This small link connects a drone's rocking rotor hub to the swashplate below it, and drags the swashplate's turning ring round with it.

Put the datum at the hub's pin. That pin is 2 mm thick, fixed in the hub, and crosses a slot 4.1 mm wide whose floor is 5 mm from the pin's axis. The link swings up to 12° each way. Straight below, 22 mm from the pin, is the centre of a ball-ended rod end, which takes up the last 10 mm. An M2 threaded rod joins it to your part, and the length is set by how far the rod is screwed in.

Push and pull reach 42 N for moments, when both servos stall, and 14 N for long. The rotor turns at 4,000 rpm, in rain and dust, and nobody will oil the joint. We need 300 a year.

Nobody oils this joint, so I make the link of acetal, which runs dry on a steel pin. 42 N on 2 × 4 mm is 5 MPa, which it bears. But the link rocks once a turn, and at 12° each way its bore rubs on the pin at 0.056 m/s. At 14 N that makes 0.1 MPa m/s, about all that plain acetal stands dry for long; at 42 N it is 0.3, which it stands only for moments. So no bush is needed, but at full swing there is nothing to spare.

It is 4 mm thick in a 4.1 mm slot. The slot's sides keep it square to the pin, and that lets it drag the ring round. The eye has a radius of 3.5 mm, so it turns freely 1.5 mm from the slot's floor, and its bore is 2.03 mm.

The body tapers to 5 mm and ends 11 mm below the pin. That leaves 1 mm above the rod end for setting the length. An M2 hole 8 mm deep takes the rod and stops 2 mm short of the pin's bore.

For 300 a year the flat outline is milled from sheet, and the hole is tapped in a jig.

CAD program (OpenSCAD, mm):

```openscad
// Pitch link. The pin's axis is Z, through the origin, and down is -Y.

$fn = 96;
eps = 0.01;

LINK_T = 4;
LINK_EYE_R = 3.5;
LINK_L = 11;
LINK_PIN_D = 2;

module link_outline() {
    polygon(concat(
        [[-2.5, -LINK_L], [2.5, -LINK_L]],
        [for (i = [0 : $fn / 2]) let (a = i * 360 / $fn) LINK_EYE_R * [cos(a), sin(a)]]
    ));
}

module link() {
    difference() {
        linear_extrude(LINK_T, center = true) link_outline();
        cylinder(h = LINK_T + 2 * eps, r = LINK_PIN_D / 2 + 0.015, center = true);
        translate([0, -LINK_L, 0]) rotate([90, 0, 0])
            translate([0, 0, -8]) cylinder(h = 8 + eps, r = 1);
    }
}

link();
```
